- Eight M4 cap screws hold a robot's elbow joint to an aluminium casting. Their heads, 7 mm across, must not sink into it.
- The screws stand on a 45 mm circle, the first at 22.5°, and are tightened to about 4 kN each.
- They lie in a round pocket 60 mm across and 10 mm deep, closed by a flat cover.
- Inside the circle, two 6 mm dowels on a 24 mm circle and a central drain plug must stay accessible.
- Pressure on the casting: 50 MPa at most.
- Fitted from below, with the arm standing.
- Dry inside; 400 a year.

A bare head rests on π/4 x (7² - 4.5²) = 23 mm², which is 177 MPa: too much for the casting, acceptable for mild steel. So a steel layer goes between them. One ring is easier to hold up from below than eight loose washers.

At 3 mm thick it spreads each head's load to about 12 mm across, or 97 mm² and 41 MPa. That sets the ring's width too: 33 mm inside and 57 mm outside, 6 mm either side of the screw circle. The bore clears the dowels, which reach 30 mm across, and the outside leaves 1.5 mm to the pocket's wall.

Ring and heads together take 7 of the pocket's 10 mm. The part is flat, so it is laser cut with its eight 4.5 mm holes, tumbled and blackened.

The model, in FreeCAD:

```python
"""Elbow screw ring. Spreads the load of the output screws' heads on the casting."""

import math
import FreeCAD as App
import Part
from FreeCAD import Vector


def polar(r, angle, z=0):
    return Vector(r * math.cos(math.radians(angle)), r * math.sin(math.radians(angle)), z)


def bolt_circle(pcd, count, z, start=0):
    return [polar(pcd / 2, start + 360 * k / count, z) for k in range(count)]


CLAMP_RING_T = 3
ELBOW_BEARING_COUNT = 8
ELBOW_BEARING_INNER_PCD = 45
ELBOW_BEARING_SCREW = 4


def disc(d, z0, z1, x=0, y=0):
    return Part.makeCylinder(d / 2, z1 - z0, Vector(x, y, z0))


ring = disc(ELBOW_BEARING_INNER_PCD + 12, 0, CLAMP_RING_T)
ring = ring.cut(disc(ELBOW_BEARING_INNER_PCD - 12, -1, CLAMP_RING_T + 1))
for p in bolt_circle(ELBOW_BEARING_INNER_PCD, ELBOW_BEARING_COUNT, 0, 22.5):
    ring = ring.cut(disc(ELBOW_BEARING_SCREW + 0.5, -1, CLAMP_RING_T + 1, p.x, p.y))

result = ring
Part.show(result)
```
